In a parallel gripper, one pinion moves two fingers through two opposed pieces like this, 20 a year. The pinion has 18 teeth of module 1, is 6 mm wide, and its teeth are 0.3 mm thin. Heights run from its underside, x and y from its axis. A fixed plate lies at 6.2 to 12.2 mm, with a slot 5.9 mm wide at y = 14, from x = −37.5 to 26; below it a wall stands at y = 18.1. The finger's foot slides just above the plate at 12.5 mm, and with the jaws 24 mm apart its two M3 screws stand at x = −28.5 and 10.5. From there the piece travels 6 mm towards −x to open, where it must stop itself, and 12 mm back to close. The pinion pushes with 33 N, and the finger grips 37.5 mm up. The servo's case lies 1 mm below the pinion.

The piece has to mesh, slide and carry the finger, so one PLA print does all three: a toothed bar with a tongue on top. It is printed solid with the teeth upright, which gives them a clean profile.

The bar is 51 mm long and 6 mm high, with 16 teeth on a pitch line 9 mm from the axis. The pinion's thin teeth leave room, so mine are 0.15 mm thicker, with small fillets. The bar's back, at y = 17.8, runs 0.3 mm from the wall.

The tongue is 5.4 mm wide in the 5.9 mm slot. With 0.25 mm of play each side it touches before the bar's back does, and so keeps the teeth in mesh. Gripping 34.5 mm above the mesh tips the piece with 33 × 0.0345 = 1.1 N m; the bar below the plate and the finger's foot above it hold that with about 23 N at their ends. The tongue starts at x = −31.5, so it meets the slot's end after exactly 6 mm of opening. The finger's screws pass down the tongue into heat-set inserts in the underside.

CAD program (build123d, mm):

```python
"""Rack. Its tongue runs in the plate's slot and carries the finger. The pinion's underside is at z = 100.5 here."""

import math
from build123d import *

M3 = 3
MODULE = 1
PINION_TEETH, RACK_Z, RACK_SPAN, RACK_OUT = 18, (100.5, 106.5), (-36, 15), 17.8
RACK_THICKER = 0.15
RACK_FILLET = 0.3
SLIDE_Y, SLIDE_W, SLIDE_SPAN, FINGER_SCREWS = 14, 5.4, (-31.5, 13.5), (-28.5, 10.5)
FINGER_Z = 113
UP = (Align.CENTER, Align.CENTER, Align.MIN)


def boss(spots, d, z0, z1, mode=Mode.ADD):
    with Locations(*[(x, y, min(z0, z1)) for x, y in spots]):
        Cylinder(d / 2, abs(z1 - z0), align=UP, mode=mode)


def drill(spots, d, z0, z1):
    boss(spots, d, z0, z1, Mode.SUBTRACT)


def block(xs, ys, zs, mode=Mode.ADD):
    with Locations((sum(xs) / 2, sum(ys) / 2, sum(zs) / 2)):
        Box(abs(xs[1] - xs[0]), abs(ys[1] - ys[0]), abs(zs[1] - zs[0]), mode=mode)


def both(width):
    return -width / 2, width / 2


RACK_SCREWS = [(x, SLIDE_Y) for x in FINGER_SCREWS]

line, step, lean = MODULE * PINION_TEETH / 2, math.pi * MODULE, math.tan(math.radians(20))
tip, root, half = line - MODULE, line + 1.25 * MODULE, (step / 2 + RACK_THICKER) / 2
middles = [k * step for k in range(math.ceil((RACK_SPAN[0] + 1.3) / step), math.floor((RACK_SPAN[1] - 1.3) / step) + 1)]
teeth = [(x + side * (half + (y - line) * lean), y) for x in middles for side, y in ((-1, root), (-1, tip), (1, tip), (1, root))]
with BuildPart() as part:
    with BuildSketch(Plane.XY.offset(RACK_Z[0])) as profile:
        Polygon((RACK_SPAN[0], root), *teeth, (RACK_SPAN[1], root), (RACK_SPAN[1], RACK_OUT), (RACK_SPAN[0], RACK_OUT), align=None)
        fillet(profile.vertices().group_by(Axis.Y)[1].sort_by(Axis.X)[2:-2], RACK_FILLET)
    extrude(amount=RACK_Z[1] - RACK_Z[0])
    block(SLIDE_SPAN, [SLIDE_Y + y for y in both(SLIDE_W)], (RACK_Z[1], FINGER_Z))
    drill(RACK_SCREWS, 3.2, RACK_Z[0], FINGER_Z)
    drill(RACK_SCREWS, M3 + 1, RACK_Z[0], RACK_Z[0] + 4.5)

result = part.part
```
